- One side of the fork that holds a front roller under a combat robot. Two legs a fork, two forks: four a year.
- Datum: floor, and the front face of the cross beam behind the roller.
- Roller: 50 mm diameter, axis 58 mm ahead of the beam and 25 mm up, on an M8 bolt. The legs clamp a 26 mm sleeve between them.
- Beam: steel box, its front face 13.5 to 33.5 mm above the floor, with corners rounded by 4 mm.
- Above: a tie plate 2.5 mm thick and 51 mm wide, underside at 33.5 mm, from the beam to 30 mm ahead of it; its rear edge is joined to the floor plate.
- Load: up to 5.6 kN upward on the roller, half on each leg, when a throw stalls off centre.
- The fork is exposed, gets scraped, and must not touch the floor.

Each leg is a short cantilever, 58 mm from roller axis to beam, with 2.8 kN at its end. I cut it by laser from 6 mm S355. At the beam it takes the full 20 mm of height, but alone it would see 2.8 kN × 58 mm / 400 mm³ = 406 MPa, above the yield stress of 355 MPa. So the tie plate is welded along the top: the whole fork then has about 1,340 mm³ and sees 242 MPa.

Round the bolt the leg has a 12 mm radius with an 8.4 mm hole. That leaves 13 mm under the ear, and the lower edge runs back almost level to the beam's underside, so the leg never hangs lower than it must. The top edge lies against the tie plate, runs 4 mm past its front and then rises to the top of the ear, 37 mm above the floor.

The leg is welded to beam and plate, then painted, since it is open to scrapes. It touches only the flat middle 12 mm of the beam's front, so the weld must fill the hollows at the rounded corners, above all the lower one, which is pulled hardest. Left open, they would cut the fork to about 920 mm³ and bring it to 354 MPa, right at yield. The same flat piece serves on either side of a roller.

The model, in build123d:

```python
"""Fork leg, drawn from the side.

x runs rearward, with the beam's front face at x = -238; y is the height above the floor, z the leg's thickness.
"""

import math
from build123d import *

def sin(degrees):
    return math.sin(math.radians(degrees))


def cos(degrees):
    return math.cos(math.radians(degrees))


def polar(radius, degrees, centre=(0, 0)):
    return centre[0] + radius * cos(degrees), centre[1] + radius * sin(degrees)


SKIN = 2.5
THICK = 6
BASE_Z = 36
BASE_FRONT = -238
BASE_T = SKIN
UNDER = BASE_Z - BASE_T
FRONT_BEAM_H = 20
CASTOR_D = 50
CASTOR_Y = -296
CASTOR = (CASTOR_Y, CASTOR_D / 2)
FORK_FRONT = -268
FORK_EAR = 12


def outline(*points, mode=Mode.ADD):
    """A closed polygon, either way round."""
    area = sum(a[0] * b[1] - b[0] * a[1] for a, b in zip(points, points[1:] + points[:1]))
    Polygon(*(points if area > 0 else points[::-1]), align=None, mode=mode)


def holes(diameter, centres):
    with Locations(*centres):
        Circle(diameter / 2, mode=Mode.SUBTRACT)


with BuildPart() as leg:
    with BuildSketch():
        outline(polar(FORK_EAR, 80, CASTOR), polar(FORK_EAR, 270, CASTOR), (BASE_FRONT, UNDER - FRONT_BEAM_H), (BASE_FRONT, UNDER), (FORK_FRONT - 4, UNDER))
        with Locations(CASTOR):
            Circle(FORK_EAR)
        holes(8.4, [CASTOR])
    extrude(amount=THICK)

result = leg.part
```
